- Two of these raise the centre of mass of a balance's lever to the height of its pivot, so that tilting the balance doesn't move the zero. That makes 8,000 a year.
- Datum: top of the lever's ear, on the axis of an upright M3 stud, pitch 0.5 mm.
- The pivot's axis lies 6 mm below the datum. Without the nuts the lever weighs about 46 g, with its centre of mass about 8 mm under the pivot.
- Stud: ends at 13.8 mm. A lock nut 1.5 mm thick goes under the trim nut.
- Room: a fixed block starts 10.5 mm from the stud's axis; a cover lies 16.5 mm above the ear.
- A strong magnet sits about 65 mm away and must not pull at it.
- It is turned by hand once, at the works, and must then keep its place. Dry indoor air.

The lever lacks 46 x 8 = 368 g mm above its pivot, and the room is small. That asks for a dense metal that the magnet doesn't attract: brass. In aluminium the same nut would weigh under 4 g.

A disc of 16 mm diameter and 7.5 mm height holds 1.46 cm³ and weighs 12.4 g. Set from 5 to 12.5 mm above the ear, its middle is 14.75 mm above the pivot. Two of them give 2 x 12.4 x 14.75 = 366 g mm, which balances the lever, with 3.5 mm left to go down and 1.3 mm up to the stud's end.

One turn of both nuts moves the lever's centre of mass by 24.8 x 0.5 / 71 = 0.17 mm, and part turns set it finer. The radius of 8 mm leaves 2.5 mm to the block.

The M3 thread runs right through, so the nut can go up or down, and the lock nut holds it from below. It is faced, tapped and parted from drawn bar; the drawn outside needs no further cut.

The part in FreeCAD (millimetres):

```python
"""Trim nut. Its underside is at z = 0, which as set lies 5 mm above the top of the ear."""

import FreeCAD as App
import Part
from FreeCAD import Vector

trim_d = 16
trim_h = 7.5

d = trim_d
h = trim_h
bore = 3

disc = Part.makeCylinder(d / 2, h)
disc = disc.cut(Part.makeCylinder(bore / 2, h))

result = disc
Part.show(result)
```
